One product uses this part in two places, so ten are made a year. It holds a servo by its tail, in line with whatever drives or carries it.
- Mounting face (datum, with its centre): a servo horn, 22 mm across, with eight M2 threads on a 16 mm circle and a pilot 8 mm across and 2 mm high. In the second place, four M2 threads on the same circle.
- Held servo: two flanges, 30.5 mm over their outer faces. Each has two M2.5 places 17 mm apart, 2.6 mm from the flange's end.
- The servo should sit as close to the datum as possible, since length loads the wrist.
- Load: 2.25 N m about the horn's axis, or 11 N across the fingertips, 246 mm ahead of the datum.
- Indoors, warmed by the servos.

Two flanges and a flat horn call for a U. I cut it from 1.9 mm 5052 sheet and bend it twice, 27 mm wide and 30.7 mm inside, so it slips over the flanges and the screws take up the play.

The leg holes stand 6.5 mm from the mounting face. That puts the flange's end at 3.9 mm, just past the bend, which ends at 3.8 mm; any closer and the flange would ride on the radius. The holes then lie only 1.3 mm from the bend and would distort, so they are drilled after bending, in a jig.

The tip load gives 11 × 0.24 = 2.6 N m at the leg screws. Over 17 mm and two legs that is about 78 N a screw, or 16 MPa on the hole's edge. Eight 2.3 mm holes and an 8.3 mm centre hole fit the horn; the second place uses four of them. Each leg also has two spare 2.2 mm holes.

The model, in build123d:

```python
"""Channel. Joins a horn, or the sensor carrier, to a servo's tail lugs."""

import math
from build123d import *

SERVO_W = 35.6
LUG_Z = 15.25
LUG_PITCH = 17
TAIL_LUG = 36.5
TAIL_LUGS = [(TAIL_LUG, s * LUG_PITCH / 2) for s in (1, -1)]
HORN_PCD = 16
PILOT_D = 8
CLEAR = {2: 2.3, 2.5: 2.8, 3: 3.4}
PRINT_PLAY = 0.3
STRADDLE_Z = LUG_Z + 0.1  # inner faces of what straddles a servo's flanges; its screws take up the play
SHEET_T = 1.9  # stock gauge for 2 mm
BEND_R = SHEET_T
CHANNEL_W, CHANNEL_LEG, CHANNEL_HOLE, CHANNEL_CORNER = 27, 9.3, 6.5, 2
SPARE_HOLE_Y, SPARE_HOLE_D = 4, 2.2
PILOT_HOLE = PILOT_D + PRINT_PLAY


def ring_of(angles):
    """Places on the horn's bolt circle."""
    return [(HORN_PCD / 2 * math.cos(math.radians(a)), HORN_PCD / 2 * math.sin(math.radians(a))) for a in angles]


HORN_HOLES = ring_of(range(0, 360, 45))


def bore(plane, spots, d, depth):
    """Rods from the plane along its normal; subtracted, they are holes."""
    return [plane * Pos(*spot) * Solid.make_cylinder(d / 2, depth) for spot in spots]


def u_section(inside, height):
    """The section of a bent U on the XZ plane, its web's outer face at z = 0."""
    with BuildSketch(Plane.XZ, mode=Mode.PRIVATE) as section:
        RectangleRounded(inside + 2 * SHEET_T, 2 * height + 20, BEND_R + SHEET_T, align=(Align.CENTER, Align.MIN))
        with Locations((0, SHEET_T)):
            RectangleRounded(inside, 2 * height + 20, BEND_R, align=(Align.CENTER, Align.MIN), mode=Mode.SUBTRACT)
        Rectangle(2 * inside, height, align=(Align.CENTER, Align.MIN), mode=Mode.INTERSECT)
    return section.sketch


with BuildPart() as channel:
    extrude(u_section(2 * STRADDLE_Z, CHANNEL_LEG), CHANNEL_W / 2, both=True)
    fillet(channel.edges().filter_by(Axis.X).group_by(Axis.Z)[-1], CHANNEL_CORNER)
    add(bore(Plane.XY, HORN_HOLES, CLEAR[2], SHEET_T), mode=Mode.SUBTRACT)
    add(bore(Plane.XY, [(0, 0)], PILOT_HOLE, SHEET_T), mode=Mode.SUBTRACT)
    side = Plane.YZ.offset(-SERVO_W)
    add(bore(side, [(y, CHANNEL_HOLE) for _, y in TAIL_LUGS], CLEAR[2.5], 2 * SERVO_W), mode=Mode.SUBTRACT)
    add(bore(side, [(s * SPARE_HOLE_Y, CHANNEL_HOLE) for s in (1, -1)], SPARE_HOLE_D, 2 * SERVO_W), mode=Mode.SUBTRACT)

result = channel.part
```
